We need the rotating ring that joins a 40 mm h6 shaft to nine 12 mm balls. The balls run on a 60 mm pitch circle, with 0.03 mm of radial play shared equally with the outer ring.

Measured from the plane of the balls, a rubber lip runs on a 52 mm diameter at 9 to 10.5 mm on each side. A pressed-on dirt shield grips the same diameter out to 16 mm.

The ring must slide onto the shaft by hand, then lock to it from one end with hand tools, for both directions of turning and 1.5 kN of thrust. Radial load peaks at 15 kN, about 8.3 kN on one ball; speed is 1,500 r/min.

During assembly the whole bearing passes edgewise through a round mouth of 77.5 mm, where it can shift 1 mm along its own axis, and then swings upright inside an 80 mm sphere. Yearly need: 100,000.

Ball contact calls for hard steel and threads call for tough steel, so the ring is 100Cr6, induction hardened at the raceway and left soft at the screw end. It is forged, turned and tapped first, then ground and honed.

The lock is two M8 x 1 set screws, 62 degrees apart. They push the shaft against the far side of the bore and hold in both directions. The 6 mm wall gives each four to five full threads behind its cup point. Their centres lie 22.2 mm from the balls, so the holes start 2.2 mm beyond the shield.

The screw end reaches 30.2 mm. With its 1 mm rim radius and the 1 mm shift, it clears the 77.5 mm mouth by 0.06 mm. The other end needs no screws and stops at 19 mm, 3 mm past its shield.

The outside is one 52 mm cylinder for lips and shields. Under the balls 4 mm of steel remains.

The part in OpenSCAD (millimetres):

```openscad
// Inner ring.

$fn = 96;

BORE = 40;
BALL_D = 12;
PITCH_D = 60;
RACE_R = 0.52 * BALL_D;
RADIAL_PLAY = 0.03;
RACE_OFFSET = RACE_R - BALL_D / 2 - RADIAL_PLAY / 4;  // from the pitch circle to each groove's centre
INNER_D = 52;
INNER_W = 49.2;
SHORT_END = 19;
LONG_END = INNER_W - SHORT_END;
RIM_ROUND = 1;
BORE_ROUND = 1.2;
SCREW_D = 8;
SCREW_Z = LONG_END - 8;
SCREW_ANGLES = [0, 62];

// A place on a ring's axis whose z points outward, at an angle clockwise from the top.
module radial(angle, z) {
    translate([0, 0, z])
        rotate([0, 0, -angle])
            rotate([-90, 0, 0])
                children();
}

module section() {
    difference() {
        hull() {
            for (y = [-SHORT_END + RIM_ROUND, LONG_END - RIM_ROUND])
                translate([INNER_D / 2 - RIM_ROUND, y])
                    circle(r = RIM_ROUND, $fn = 32);
            for (y = [-SHORT_END + BORE_ROUND, LONG_END - BORE_ROUND])
                translate([BORE / 2 + BORE_ROUND, y])
                    circle(r = BORE_ROUND, $fn = 32);
        }
        translate([PITCH_D / 2 + RACE_OFFSET, 0])
            circle(r = RACE_R, $fn = 96);
    }
}

difference() {
    rotate_extrude($fn = 144)
        section();
    for (angle = SCREW_ANGLES)
        radial(angle, SCREW_Z)
            cylinder(d = SCREW_D, h = INNER_D);
}
```
